- Where an encoder cable leaves its plastic cover, this part keeps it from chafing and from kinking at the wall.
- Cable: round, 4.7 mm, on the datum axis.
- Wall: 1.6 mm thick, with a notch round the cable. The notch is a half circle of 3.2 mm radius whose flanks open by 3° a side toward the rim.
- A flat metal plate closes the notch at the rim, 3.2 mm from the cable's axis.
- It goes on the cable first, then drops into the notch by hand, and must stay put without glue.
- A clamp inside takes the pull, so there's only bending here.
- 5 to 40 °C, dry; 3,000 a year.

Bending at a wall calls for something soft, so it's moulded in TPE. The bore is 4.3 mm on a 4.7 mm cable: it closes round the jacket and stays where it's put.

The waist copies the notch, a D with a 3.2 mm radius and the same 3° flanks. It's 1.9 mm long on a 1.6 mm wall, so it drops in easily. A flange 1 mm thick on each side stands 1 mm over the notch's edge and traps the bush without glue. The flanges share the waist's flat, so the plate can close straight across the waist and the inner flange.

Outside, a tail 4 mm long tapers slightly from 6.2 mm and spreads the bend beyond the wall. The mould parts on the flat, and a slide forms the tail and the bore.

The part in build123d (millimetres):

```python
"""Cable bush. The cable runs along x; x = 0 is the outside of the wall, and the flat lies toward +z."""

from math import cos, radians, sin, tan
from build123d import *

DRAFT, NOTCH_DRAFT = 1, 3
CABLE_D = 4.7
BUSH_BORE = CABLE_D - 0.4  # closes round the jacket and guards it against kinks
BUSH_R, BUSH_FLANGE_R, BUSH_FLANGE_T, BUSH_GROOVE = 3.2, 4.2, 1, 1.9
BUSH_TAIL_D, BUSH_TAIL_L = 6.2, 4
DOWN = (Align.CENTER, Align.CENTER, Align.MAX)


def bush_outline(radius, flat=BUSH_R):
    """The D of a cable bush or its notch: round below, flat on top, with flanks that open for draft."""
    lean = radians(NOTCH_DRAFT)
    x, y = radius * cos(lean), -radius * sin(lean)
    top = x + (flat - y) * tan(lean)
    with BuildSketch() as outline:
        with BuildLine():
            ThreePointArc((-x, y), (0, -radius), (x, y))
            Polyline((x, y), (top, flat), (-top, flat), (-x, y))
        make_face()
    return outline.sketch


waist, flange = bush_outline(BUSH_R), bush_outline(BUSH_FLANGE_R)
with BuildPart() as bush:
    for outline, start, length in ((flange, -BUSH_FLANGE_T, BUSH_FLANGE_T), (waist, 0, BUSH_GROOVE),
                                   (flange, BUSH_GROOVE, BUSH_FLANGE_T)):
        extrude(Plane.YZ.offset(start) * outline, amount=length, dir=(1, 0, 0))
    with Locations(Plane.YZ.offset(-BUSH_FLANGE_T)):
        Cone(BUSH_TAIL_D / 2 - BUSH_TAIL_L * tan(radians(DRAFT)), BUSH_TAIL_D / 2, BUSH_TAIL_L, align=DOWN)
        Hole(BUSH_BORE / 2)

result = bush.part
```
